- The fixed axle of a cord drum between the two side plates of a prosthetic hand. It also anchors the inner end of the drum's spiral spring.
- Datum: inner face of the thumb-side plate, which is 3 mm thick with a 3 mm hole. Distances run toward the other plate.
- Drum: bore 5.5 mm, from 1.6 to 14.5 mm, turning 128°. It needs an end stop at the datum's side.
- Spring: 8 mm wide strip, from 14.7 to 22.7 mm. Its inner end clasps a flat bar 2.8 mm thick.
- Palm plate: from 23 to 26 mm, hole 5.5 mm.
- Slotted disc: from 26 to 29 mm, slot 5.7 × 3.05 mm. It winds and then holds this part.
- Loads: 360 N across the axle at 8.4 mm; 1.4 N m of twist from spring to disc.
- Greased. 1,000 a year.

The axle has to be round for the drum and flat for the spring and disc. I turn it from 42CrMo4 steel, 5.45 mm in diameter, and mill two flats 2.8 mm apart along the last 13.9 mm. They run on through the palm plate, so the same flats fit both the spring's clasp and the disc's slot.

The weak place is the flat section. Where the flats begin, the drum's 360 N can bend it to about 190 MPa if it acts across them, but there is no twist there yet. The 1.4 N m comes on along the spring's clasp, and from 22.7 mm to the disc it twists the section to about 135 MPa. At 22.7 mm about 35 MPa of bending is left. Together that is about 235 MPa, the highest in the part, which settles the choice of steel.

At the other end a 7 mm collar, 1.5 mm long, bears on the thumb-side plate and stands 0.1 mm clear of the drum. With the 0.2 mm between drum and palm plate, the drum has 0.3 mm of end play. Beyond it a 2.95 mm spigot enters the plate's hole and stops 0.4 mm below the outer face.

The model, in FreeCAD:

```python
"""Drum axle. The datum, the thumb-side plate's inner face, is at z = 16, and the brief's distances run from it toward -z."""

import FreeCAD as App
import Part
from FreeCAD import Vector

LEAD = 0.3                             # lead-in chamfer on bores and shaft ends
PLATE_T = 3
PALM_Y = -10
THUMB_PLATE_Y = 16
DRUM_D = 37
DRUM_FLOOR_Y = 1.5
DRUM_SLEEVE_Y = 14.4
AXLE_D, AXLE_AF, AXLE_COLLAR, AXLE_END = 5.5, 2.8, 7, 3


def half_section(points):
    """The (radius, z) half section of a turned piece."""
    corners = [Vector(0, r, z) for r, z in points]
    return Part.Face(Part.makePolygon(corners + corners[:1]))


def steps(z, *lands):
    """The outside of a stepped shaft from z upward, by (diameter, z where it ends), with a lead-in at each end."""
    points = []
    for d, end in lands:
        points, z = points + [(d / 2, z), (d / 2, end)], end
    (r0, z0), (r1, z1) = points[0], points[-1]
    return [(r0 - LEAD, z0), (r0, z0 + LEAD), *points[1:-1], (r1, z1 - LEAD), (r1 - LEAD, z1)]


def on_axis(profile):
    return half_section([(0, profile[0][1]), *profile, (0, profile[-1][1])])


AXLE_OUTSIDE = steps(PALM_Y - PLATE_T + 0.6, (AXLE_D - 0.05, DRUM_SLEEVE_Y + 0.1), (AXLE_COLLAR, THUMB_PLATE_Y), (AXLE_END - 0.05, THUMB_PLATE_Y + PLATE_T - 0.4))

axle = on_axis(AXLE_OUTSIDE).revolve(Vector(0, 0, 0), Vector(0, 0, 1), 360)
for y in (-AXLE_AF / 2 - AXLE_D, AXLE_AF / 2):    # flats for the disc and the spring
    axle = axle.cut(Part.makeBox(AXLE_D, AXLE_D, DRUM_D, Vector(-AXLE_D / 2, y, DRUM_FLOOR_Y - DRUM_D)))

result = axle
Part.show(result)
```
